At a painting robot's elbow, three motors stand in a housing that is flushed with air at 5 mbar. The rear opening needs a removable closure. Datum: the rim's plane, x across, y up, in mm.

- The rim's corners lie near (−69, −117), (47, −110), (91, −80), (105, 66), (8, 69), (−94, 53) and (−108, −85).
- M5 threads, 9 deep, at (−88, 33), (91, 44), (−64, −106), (42, −100), (−93, −35) and (84, −45). The motors leave no room for one along the top.
- It seals on 2 mm closed-cell foam, squeezed to 1.25.
- It hangs on the moving forearm, so mass counts.
- Solvent and overspray outside.
- 300 a year.

The awkward place is the top edge, where 179 mm separates the two upper screws. The air adds almost nothing there (500 Pa), but the squeezed foam pushes the plate outward, and a bowed edge would leak.

A flat plate 4 mm thick answers this. Stiffness goes with the cube of thickness, so 2 mm would be eight times softer. In 5052 aluminium the plate weighs a third of a steel one of the same thickness, which matters on a moving arm, and the alloy stands up to a wet booth.

The outline follows the rim with rounded corners, so no edge stands out to catch a hose. Six plain 5.5 mm holes take the M5 screws. The part is laser cut in one pass with no bends, then tumbled to break its edges and painted.

The model, in build123d:

```python
"""Back cover. Its inner face is z = 0, and lies on the squeezed foam, 1.25 outside the rim's plane."""

import math
from dataclasses import dataclass, replace
from itertools import pairwise
from build123d import *

def sin(degrees):
    return math.sin(math.radians(degrees))


def cos(degrees):
    return math.cos(math.radians(degrees))


def tan(degrees):
    return math.tan(math.radians(degrees))


def polar(radius, angle, centre=(0, 0)):
    return centre[0] + radius * cos(angle), centre[1] + radius * sin(angle)


UP = Vector(0, 0, 1)
FLIP = Rot(180, 0, 0)
CLEARANCE = {3: 3.4, 4: 4.5, 5: 5.5, 6: 6.6, 8: 9, 10: 11, 12: 13.5, 20: 22}
DRILL_POINT = 140


@dataclass(frozen=True)
class Holes:
    """Like holes. Each place lies where a screw's head bears, with z out of the work."""

    places: list
    d: float
    depth: float
    kind: str = "drill"  # or tap, ream, bore
    through: bool = False
    pitch: float = 0
    seat: tuple = None  # counterbore or spot face: diameter, height above the place
    sink: float = 0  # countersink or lead-in: diameter at the place
    point: float = DRILL_POINT

    @property
    def drill_d(self):
        return {"tap": round(self.d - self.pitch, 2), "ream": round(self.d) - (0.15 if self.d < 13 else 0.25)}.get(self.kind, self.d)

    @property
    def drill_depth(self):
        return self.depth + (0 if self.through else 2 * self.pitch)

    def moved(self, frame):
        return replace(self, places=[frame * place for place in self.places])


def at(spots, z, down=False):
    """Places on a face at height z that looks up, or down."""
    return [Pos(*spot[:2], z) * FLIP if down else Pos(*spot[:2], z) for spot in spots]


def clear(places, size, depth, seat=None):
    return Holes(places, CLEARANCE[size], depth, through=True, seat=seat)


def drill(*groups):
    """Cuts groups of holes out of the part that is being built."""
    for holes in groups:
        r, above = holes.d / 2, holes.seat[1] if holes.seat else 0
        points = [(0, above), *([(holes.seat[0] / 2, above), (holes.seat[0] / 2, 0)] if holes.seat else [])]
        points += [(holes.sink / 2, 0), (r, r - holes.sink / 2)] if holes.sink else [(r, 0)]
        points.append((r, -holes.depth))
        if holes.through or holes.kind == "bore":
            points.append((0, -holes.depth))
        else:
            core = holes.drill_d / 2
            points += [(core, -holes.depth), (core, -holes.drill_depth)] if holes.kind == "tap" else []
            points.append((0, -holes.drill_depth - core / tan(holes.point / 2)))
        cutter = Solid.revolve(Face(Wire.make_polygon([(x, 0, z) for x, z in points])), 360, Axis.Z)
        add([place * cutter for place in holes.places], mode=Mode.SUBTRACT)


def rounded(corners):
    """The circles (x, y, r) that round a counter-clockwise polygon of corners (x, y, r); a hollow corner's r comes out negative."""
    circles = []
    for k, (x, y, r) in enumerate(corners):
        here = Vector(x, y)
        back, on = ((Vector(*corners[(k + step) % len(corners)][:2]) - here).normalized() for step in (-1, 1))
        centre = here + (back + on).normalized() * (r / sin(back.get_angle(on) / 2))
        circles.append((centre.X, centre.Y, math.copysign(r, on.cross(back).Z)))
    return circles


def belt(circles, inset=0):
    """The closed wire that runs counter-clockwise round circles (x, y, r), and past the outside of those with a negative r."""
    circles = [(x, y, r - inset) for x, y, r in circles]
    if len(circles) == 1:
        return Pos(*circles[0][:2]) * Wire.make_circle(circles[0][2])
    ways = [math.degrees(math.atan2(y1 - y0, x1 - x0) - math.acos((r0 - r1) / math.hypot(x1 - x0, y1 - y0))) for (x0, y0, r0), (x1, y1, r1) in pairwise(circles + circles[:1])]
    edges = []
    for k, (x, y, r) in enumerate(circles):
        sweep = (ways[k] - ways[k - 1]) % 360 - (360 if r < 0 else 0)
        arc = [polar(r, ways[k - 1] + sweep * part, (x, y)) for part in (0, 0.5, 1)]
        *centre, radius = circles[(k + 1) % len(circles)]
        edges += [Edge.make_three_point_arc(*arc), Edge.make_line(arc[2], polar(radius, ways[k], centre))]
    return Wire(edges)


def patch(circles, z=0, inset=0):
    return Pos(0, 0, z) * Face(belt(circles, inset))


def flat_piece(sketch, thickness, *holes):
    """A plate, washer or gasket, with its holes."""
    with BuildPart() as plate:
        extrude(sketch, thickness, dir=UP)
        drill(*holes)
    return plate.part


BACK_OUTLINE = rounded([(-69, -117, 10), (47, -110, 10), (91, -80, 8), (105, 66, 27), (8, 69, 150), (-94, 53, 28), (-108, -85, 8)])
BACK_SPOTS, BACK_THICKNESS = [(-88, 33), (91, 44), (-64, -106), (42, -100), (-93, -35), (84, -45)], 4
BACK_HOLES = clear(at(BACK_SPOTS, BACK_THICKNESS), 5, BACK_THICKNESS)

result = flat_piece(patch(BACK_OUTLINE), BACK_THICKNESS, BACK_HOLES)
```
